Behind the mast of a solar tracker, a level arm holds the tilt actuator. We need the strut that props this arm from below.

- Its lower end meets an upright plate on the mast, 80 mm high. Its axis meets the plate at mid-height, 365 mm below the arm's flat underside.
- Its axis meets that underside 584 mm out from the plate. The arm is 120 mm wide, 60 mm high, and ends 645 mm out.
- In the worst gust the actuator pulls up with 16.5 kN, 735 mm out. From behind, the wind pushes it down with about three quarters of that.
- Both ends will be shut by what they meet.
- It stands in rain all its life.
- Number a year: 300.

The strut's line passes 335 mm from the arm's root, so it pulls with 16.5 x 735 / 335 = 36 kN. When the wind turns, it pushes with about 27.

A square tube of S355, 45 x 45 x 3 mm, has some 480 mm², or 430 beside a drain hole: 36000 / 430 = 84 MPa. At 689 mm long it is far from buckling.

The size also has to fit its seats. At 32° a 45 mm tube covers 45 / cos 32° = 53 mm of the 80 mm plate and 45 / sin 32° = 85 mm of the arm, which leaves 18 mm to the arm's end for weld. A 60 mm tube would leave only 4.

Both ends are sawn on the slant, one upright and one level, so they lie flat on plate and arm. It is galvanised after welding, so two 16 mm holes in the underside, one close to each end, let zinc in and air out. The lower one lies in the lowest corner, its edge 4 mm from the plate, and drains water afterwards. For rain alone 10 mm would do, but with one hole at each end of a 45 mm tube, galvanisers ask for up to 16 mm, so that zinc and ash run out freely.

CAD program (build123d, mm):

```python
"""Bracket strut. z runs up along it from where its axis meets the mast's plate; y points out of its underside."""

from math import radians, sin
from build123d import *

STRUT_Z = 2005
ARM_H = 60
ARM_Z = 2400
STRUT_W, STRUT_WALL, STRUT_ANGLE = 45, 3, 32
WEEP_D = 16  # for galvanising, with one hole at each end
STRUT_WEEPS = (-2, 20)
STRUT_L = (ARM_Z - ARM_H / 2 - STRUT_Z) / sin(radians(STRUT_ANGLE))
Y = Vector(0, 1, 0)
Z = Vector(0, 0, 1)
UNDER = (Align.CENTER, Align.CENTER, Align.MAX)


def spot(x, y, z, way=Z):
    """A place on a face; its z points out of the face."""
    return Plane((x, y, z), z_dir=way).location


def drill(spots, d, depth):
    with Locations(*spots):
        Cylinder(d / 2, depth, align=UNDER, mode=Mode.SUBTRACT)


def box_section(w, h, wall, plane=Plane.XY):
    """EN 10219 hollow section."""
    with BuildSketch(plane) as outline:
        RectangleRounded(w, h, 2 * wall)
        RectangleRounded(w - 2 * wall, h - 2 * wall, wall, mode=Mode.SUBTRACT)
    return outline.sketch


def strut_weeps():
    """One in the lowest corner, one under the arm, whose floor roofs the strut."""
    return [spot(0, STRUT_W / 2, end + beyond, Y) for end, beyond in zip((0, round(STRUT_L)), STRUT_WEEPS)]


with BuildPart() as p:
    extrude(box_section(STRUT_W, STRUT_W, STRUT_WALL, Plane.XY.offset(-STRUT_W)), STRUT_L + 2 * STRUT_W)
    split(bisect_by=Plane((0, 0, 0), z_dir=Z.rotate(Axis.X, -STRUT_ANGLE)))
    split(bisect_by=Plane((0, 0, STRUT_L), z_dir=Y.rotate(Axis.X, -STRUT_ANGLE)))
    drill(strut_weeps(), WEEP_D, STRUT_WALL)

result = p.part
```
